- Keeps two plug-in cards in their sockets and swings up out of the way, by hand, when they are changed.
- Datum: the hinge axis. x runs rearward, z toward the cover.
- Hinge: two 2 mm pins, whose ends leave 4.8 mm between them, in bearings whose inner faces are 10.4 mm apart.
- Deck under the hinge: z −3.0 mm. The part should stand upright on it by itself.
- Far end: a fixed roof with its top at z 0.4 mm, underside at −1.2 mm and rear edge at x 83 mm. Below the edge is an opening 10.8 mm wide.
- Cover: underside at z 13.6 mm, rear edge at x 72 mm.
- Load: with the blade upside down, both cards (200 g each) rest on it at x 25 mm: 4 N.
- Release by one finger, under 10 N.
- Up to 55 °C. 100,000 a year.

Arm, hook and spring can be one PC-ABS moulding. The arm is 10 mm wide and 2 mm thick and lies just above the fixed roof. Under 4 N it bends to about 10 MPa.

At the hinge it forks into two cheeks, with 2.2 mm holes on the pins. The fork's heels reach 3 mm ahead of the axis, so they meet the deck when the arm is upright.

At the far end the hook reaches 0.7 mm under the roof, with 0.3 mm of play. It hangs on two ribs, 1.5 mm wide and 1 mm thick, with 6.7 mm free to bend. Pushing the tab above them forward swings the hook back. A turn of 7.5° moves it 0.9 mm, strains the ribs by about 1% and takes about 1.5 N. The cards put about 1.2 N on the hook, or 15 MPa in the ribs.

The tab stands 11 mm behind the cover's rear edge, so a shut cover doesn't keep the latch down: the hook could rise about 7 mm before the arm's ribs met the cover, and it is clear of the roof after 4 mm. The hook alone holds the latch.

The part in FreeCAD (millimetres):

```python
"""Mezzanine latch. About the pins of its fork. It holds the mezzanine cards down, and hooks under the fixed roof, which the code calls the hood.
Pushing its tab forward rocks the hook free; the fork's heels stand on the deck when it is upright."""

import math

import FreeCAD as App
import Part
from FreeCAD import Vector

RIM = 48.9  # top of the blade's side walls; places in these constants are from the blade's floor and front edge
DECK_Z, HOOD_TOP, HOOD_END, WALL = 31, 36, 496, 1.6
MEZZ_PIVOT = (413, 35.6)
MEZZ_HALF = 5
HOOK_Z = 41
HOOK_T = 1
FORK_HALF = 2.4
MEZZ_RIB = (1.7, 3.2)


def mezzanine_latch_side():
    """Heights about the pin, and the underside from the fork up the ramp to the head."""
    x, z = MEZZ_PIVOT
    end, under, web = HOOD_END - x + 0.2, HOOD_TOP - z + 0.05, HOOK_Z - z - HOOK_T / 2
    return end, HOOD_TOP - WALL - z - 0.3, [(DECK_Z + WALL - z, under), (end - 21, under), (end - 16, web), (end - 6.7, web)]


def side_prism(points, y, width):
    """Outline of (x, z) points, extruded from y towards +y."""
    corners = [Vector(px, y, pz) for px, pz in points]
    return Part.Face(Part.makePolygon(corners + corners[:1])).extrude(Vector(0, width, 0))


def tapered_block(length, width, height, taper, base):
    """Block centred on base that narrows away from it; a negative height goes down."""
    x, y, h = length / 2, width / 2, abs(height)
    inset = h * math.tan(math.radians(taper))
    block = Part.makeWedge(-x, 0, -y, -y + inset, -x + inset, x, h, y, y - inset, x - inset)
    block.rotate(Vector(0, 0, 0), Vector(1, 0, 0), 90 if height > 0 else -90)
    block.translate(base)
    return block


end, hook, line = mezzanine_latch_side()
(heel, under), ramp, knee, (head, web) = line
tab = RIM - 0.3 - MEZZ_PIVOT[1]

latch = side_prism(
    [*line, (head, web + WALL), (knee[0] - 0.7, web + WALL), (ramp[0] - 0.8, under + 2), (heel, under + 2)],
    -MEZZ_HALF, 2 * MEZZ_HALF,
)
fork = side_prism(
    [(-2.4, under), (-2.4, -0.8), (-1, -2.4), (1, -2.4), (2.4, -0.8), (2.4, under)],
    -MEZZ_HALF, 2 * MEZZ_HALF,
)
slot = Part.makeBox(2.5 - heel, 2 * FORK_HALF, 6, Vector(heel, -FORK_HALF, -3))
latch = latch.fuse(fork).cut(slot)

stop = tapered_block(3, 2 * MEZZ_HALF, 1.2, 5, Vector(4.5, 0, under + 2))
grips = [
    Part.makeBox(1, 2 * MEZZ_HALF - 1, 0.5, Vector(34.5 + 2.2 * k - 0.5, 0.5 - MEZZ_HALF, under + 2))
    for k in range(4)
]
latch = latch.multiFuse([stop] + grips)

# The head: two lugs, and two ribs that run on past a window to the tab
lugs = Part.makeBox(4.5, 2 * 8.3, WALL, Vector(head - 4.5, -8.3, web))
upright = [e for e in lugs.Edges if abs(e.Vertexes[0].Z - e.Vertexes[1].Z) > 1e-6]
lugs = lugs.makeFillet(1.5, upright)
window = Part.makeBox(2, 2 * MEZZ_RIB[0], WALL, Vector(head - 2, -MEZZ_RIB[0], web))
latch = latch.fuse(lugs).cut(window)

for y in (MEZZ_RIB[0], -MEZZ_RIB[1]):
    rib = side_prism(
        [(ramp[0] - 5, under + 1), (ramp[0], under + 1), (knee[0], web + 0.5), (head, web), (end + 0.5, web),
         (end + 0.5, web + HOOK_T), (head, web + HOOK_T), (head, web + 2.6), (knee[0] - 1, web + 2.6), (ramp[0] - 5, under + 2)],
        y, MEZZ_RIB[1] - MEZZ_RIB[0],
    )
    latch = latch.fuse(rib)

# The push tab, 2.2 x 12 at its foot: two crossed slabs, with a quarter cone in each corner
inset = (tab - web) * math.tan(math.radians(0.6))
push_tab = side_prism([(end, web), (end + 2.2, web), (end + 2.2 - inset, tab), (end + inset, tab)], -5.5, 11)
across = [Vector(end + 0.5, py, pz) for py, pz in ((-6, web), (6, web), (6 - inset, tab), (-6 + inset, tab))]
corners = [Part.Face(Part.makePolygon(across + across[:1])).extrude(Vector(1.2, 0, 0))]
for k, (x, y) in enumerate([(end + 1.7, 5.5), (end + 0.5, 5.5), (end + 0.5, -5.5), (end + 1.7, -5.5)]):
    centre = Vector(x, y, web)
    corner = Part.makeCone(0.5, 0.5 - inset, tab - web, centre, Vector(0, 0, 1), 90)
    corner.rotate(centre, Vector(0, 0, 1), 90 * k)
    corners.append(corner)
push_tab = push_tab.multiFuse(corners).removeSplitter()

stem = tapered_block(1.7, 2 * MEZZ_RIB[1], hook - 2.6 - web, 0.6, Vector(end + 0.85, 0, web))
catch = side_prism(
    [(end + 0.5, hook), (end - 0.9, hook), (end - 0.9, hook - 0.6), (end + 0.2, hook - 2.6), (end + 0.5, hook - 2.6)],
    0.2 - MEZZ_RIB[0], 2 * (MEZZ_RIB[0] - 0.2),
)
pin_hole = Part.makeCylinder(2.2 / 2, 2 * MEZZ_HALF, Vector(0, -MEZZ_HALF, 0), Vector(0, 1, 0))
latch = latch.fuse(push_tab).fuse(stem).fuse(catch).cut(pin_hole)

result = latch.removeSplitter()
Part.show(result)
```
